A pallet truck's lifting rocker swings through 44° on this part, which lies crosswise in the fork frame. Distances are from the truck's centre plane and apply to both sides. The rocker's plain bushes, 30 mm bore with a PTFE lining, lie from 132 to 162 mm. Frame plates with 30 mm bores stand at 162.5 to 175.2 mm and at 267.3 to 280 mm. Caps 38 mm across and 6 mm thick, with countersunk holes for M8, cover the outer bores and must stop any sideways wandering. The part goes in from one side after the rocker is in place. At the relief valve's pressure each bush presses on it with 43 kN. Indoor use; 300 a year.

Bending between bush and inner plate decides this piece. Their middles are 22 mm apart, so the moment is 43 kN × 22 mm = 946 N m. On a 30 mm round, with a section modulus of 2650 mm³, that gives 357 MPa. Structural steel S355 would be at its yield point, so the shaft is 42CrMo4 bar, quenched and tempered, which in this size yields at 750 MPa or more.

It has to slide through four plates and two bushes from one side, and every bore is 30 mm. One plain diameter of 29.96 mm therefore serves throughout. Centreless grinding gives that size over the full length and the smooth surface that the PTFE lining needs. Square ends would shave that lining as the shaft goes in, so each end has a lead-in chamfer 2 mm long at 20° to the axis, with its edges rounded. It narrows the end to 28.5 mm, and the full diameter still fills 10 mm of each outer plate's 12.7 mm.

At 560 mm the shaft ends flush with the outer plates. Each end is faced and tapped M8, 17 mm deep. The caps are screwed to it and overlap the plates, so they hold it sideways without a shoulder or groove in the loaded length.

CAD program (build123d, mm):

```python
"""Rocker shaft. It is drawn along z, which runs across the truck; z = 0 is the truck's centre plane."""

from build123d import *

SIDES = (-1, 1)  # left, right
PITCH = {3: 0.5, 4: 0.7, 5: 0.8, 6: 1, 8: 1.25, 10: 1.5, 12: 1.75}  # ISO coarse threads
FIT = 0.04  # taken off a shaft that runs or slips in its bore
SHAFT_D = 30
SHAFT_THREAD_L = 17
CABINET_X = 280
LEAD_L, LEAD_DEPTH = 2, 0.73  # the chamfer at each end, 20 degrees to the axis: it spares the bushes' lining


def outline(*corners):
    """A polygon; a corner (u, v, r) is rounded to r."""
    with BuildSketch() as shape:
        Polygon(*[corner[:2] for corner in corners], align=None)
        for u, v, radius in (corner for corner in corners if len(corner) > 2):
            fillet(shape.vertices().sort_by_distance((u, v, 0))[0], radius)
    return shape.sketch


def turned(profile):
    """A solid of revolution about z, from the corners (r, z) of its half section."""
    with BuildPart() as piece:
        with BuildSketch(Plane.XZ):
            add(outline(*profile))
        revolve(axis=Axis.Z)
    return piece.part


def blind_thread(size, depth, pitch=None):
    """A tapped blind hole down from z = 0: the thread, and the tap drill that runs on below it."""
    pitch = pitch or PITCH[size]
    core, bottom = round(size - pitch, 1) / 2, -depth - 2 * pitch
    return turned([(0, 0), (size / 2, 0), (size / 2, -depth), (core, -depth), (core, bottom), (0, bottom - 0.6 * core)])


def facing(point, way, x_dir=None):
    """The place at a point whose z axis looks the given way."""
    return Location(Plane(origin=point, z_dir=way, x_dir=x_dir or ((0, 1, 0) if way[0] else (1, 0, 0))))


SHAFT_R = (SHAFT_D - FIT) / 2
SHAFT_PROFILE = [(0, -CABINET_X), (SHAFT_R - LEAD_DEPTH, -CABINET_X, 0.5), (SHAFT_R, LEAD_L - CABINET_X, 2),
                 (SHAFT_R, CABINET_X - LEAD_L, 2), (SHAFT_R - LEAD_DEPTH, CABINET_X, 0.5), (0, CABINET_X)]

with BuildPart() as shaft:
    add(turned(SHAFT_PROFILE))
    with Locations(*[facing((0, 0, s * CABINET_X), (0, 0, s)) for s in SIDES]):
        add(blind_thread(8, SHAFT_THREAD_L), mode=Mode.SUBTRACT)

result = shaft.part
```
